Needed: 120 small pieces a year, two for each robot, to keep a rear safety roller in the middle of its axle.

The axle is fixed, 12 mm in diameter, and runs between two legs. Measured from the middle of the robot, each leg's inner face is at 135 mm and each end of the roller at 65 mm. The roller is plastic, with a 12.3 mm bore and a flat end face 34 mm across. It must turn freely, so leave it about half a millimetre at each end. Your piece stands still.

When the robot turns on the spot with the roller on the ground, the roller pushes sideways with up to 150 N. The place is wet and muddy, close to the ground.

A plain tube on the axle does the whole job. It is turned from drawn aluminium tube, which needs only facing, boring and parting off, and anodised against the wet.

The length is 135 − 65 − 0.5 = 69.5 mm, which gives the roller its half millimetre at each end. The bore of 12.2 mm slides over the 12 mm axle by hand.

The outside is 18 mm. That leaves a wall of 2.9 mm and a rubbing face well inside the roller's 34 mm end. With 0.3 mm chamfers the face runs from 12.8 to 17.4 mm, or 109 mm², so 150 N presses on the plastic with only 1.4 N/mm². The chamfers also keep a burr from scoring the roller.

The part in CadQuery (millimetres):

```python
"""Stabiliser spacer, drawn along Z. Its end at the roller is z = 0, which is 65.5 from the middle of the robot."""

import cadquery as cq

SKID_L = 130
SKID_LEG_X = 135
SKID_AXLE_D = 12

bore = SKID_AXLE_D + 0.2
diameter = 18
length = SKID_LEG_X - SKID_L / 2 - 0.5

result = (
    cq.Workplane("XY")
    .circle(diameter / 2)
    .circle(bore / 2)
    .extrude(length)
    .edges("%CIRCLE")
    .chamfer(0.3)
)
```
